The dome is the window of a push-down baby toy and the barrier that keeps four 21.3 mm balls from the child. Measure heights from its foot.

- Foot: stands on a flat deck inside a band of 137.6 mm bore. A fence from 60.4 to 63.4 mm radius rises 10 mm inside it, with four gaps 6.3 mm wide at 45 degrees to the front. Screws of 2.9 mm enter by 9 mm there, on a 63 mm radius.
- Top: a cup of 41.4 mm diameter hangs through it, its flange resting 79 mm up. Three 13 mm screws on a 25 mm radius, evenly spaced with one at the back, pass up from inside; flange and collar use 10 mm of their length.
- Inside: a column with a stripe, 53 mm across and 72 mm high, spins on the axis. The balls circle it and should rattle, not just roll.

A slap puts 350 N on the top. It gets wiped with household cleaner. Yearly need: 200,000.

Clear, tough and safe with screws and cleaners: that points to transparent ABS, moulded in a polished two-plate mould. The wall is 2.5 mm and slopes inward all the way up, so it draws off the core. The gate is at the foot, where the band hides it.

Four upright ribs do two jobs. They stand in from the wall and knock the balls back, which makes the rattle, and they take the screws from below. Each is 5.8 mm across at the foot, fits the fence's gap, and runs out into the sloping wall about halfway up. A 24 mm bore cores its lower part. It can't go higher, as only 1.5 mm of plastic is left outside its tip. Above it the rib and wall are solid, 5.7 mm through at first against 2.5 mm in the plain wall, and thin out by 38 mm up. A sink mark or a void can show there, so the first mouldings must be looked at for both. The bore's first 1.3 mm is widened, so no thread starts at the edge and splits it.

The roof is 2 mm thick, with a 1 mm pad on top under the cup's flange. The 3 mm total uses up the screws' spare length and stiffens the place where the slap arrives.

The model, in CadQuery:

```python
"""Dome."""

import cadquery as cq
from math import dist, radians, tan

WALL = 2
TAPER = 0.6  # draft, degrees
DRAFT = tan(radians(TAPER))
PLAY = 0.25  # a side, in running fits
FIT = 0.1  # a side, in fixed seats
SCREW_D = 2.9
PILOT_D = 2.3
CLEAR_D = 3.3
FEET = 4
DOME_H = 78
DOME_WALL, PAD_R, PAD_H = 2.5, 39.5, 1  # a pad thickens the roof under the cup's flange
DOME = [(67.6, 0), (67.2, 10), (65.2, 26), (61.1, 42), (54.1, 58), (47, 70), (41.3, DOME_H)]
RIB_AT, RIB_D, RIB_BORE = 63, 5.8, 24  # the ribs widen upward by the draft
BOSSES, BOSS_AT = 3, 25
CUP_R = 20.7


def inset(curve, wall):
    """The curve that lies one wall inside this one."""
    params = [sum(dist(a, b) for a, b in zip(curve[:i], curve[1 : i + 1])) for i in range(len(curve))]
    edge = cq.Edge.makeSpline([cq.Vector(r, z, 0) for r, z in curve], parameters=params)
    ways = [edge.tangentAt(t, mode="parameter") for t in params]
    return [(r - wall / way.y, z) for (r, z), way in zip(curve, ways)]


def turned(curve, wall=0):
    """The solid of revolution within a curve, less a wall."""
    curve = inset(curve, wall)
    return (
        cq.Workplane("XZ")
        .moveTo(0, curve[0][1])
        .lineTo(*curve[0])
        .spline(curve[1:], includeCurrent=True)
        .lineTo(0, curve[-1][1])
        .close()
        .revolve(360, (0, 0, 0), (0, 1, 0))
    )


def drafted(d, length, way=-1):
    """A standing boss or hole that narrows (-1) or widens (1) by the draft."""
    return cq.Solid.makeCone(d / 2, d / 2 + way * length * DRAFT, length)


def over_feet(solid):
    return cq.Workplane("XY").polarArray(RIB_AT, 180 / FEET, 360, FEET).eachpoint(lambda loc: solid.moved(loc))


# they kick the balls and take the screws from below
ribs = turned(DOME, WALL / 2).intersect(over_feet(drafted(RIB_D, DOME_H, 1)))

cavity = turned(DOME, DOME_WALL).cut(
    cq.Workplane("XY", origin=(0, 0, DOME_H - WALL)).circle(DOME[0][0]).extrude(2 * WALL)
)

dome = (
    turned(DOME)
    .cut(cavity)
    .union(ribs)
    .cut(over_feet(drafted(PILOT_D + 0.2, RIB_BORE)))
    .cut(over_feet(cq.Solid.makeCylinder(SCREW_D / 2 + FIT, 1.3)))  # relief, so that no thread starts at the edge
)

# pad, and openings for the cup and the collar's screws
dome = (
    dome.union(cq.Solid.makeCone(PAD_R, PAD_R - 1.5 * PAD_H, PAD_H, pnt=cq.Vector(0, 0, DOME_H)))
    .faces(">Z")
    .workplane(origin=(0, 0, 0))
    .hole(2 * (CUP_R + PLAY))
    .polarArray(BOSS_AT, 90, 360, BOSSES)
    .hole(CLEAR_D)
)

result = dome
```
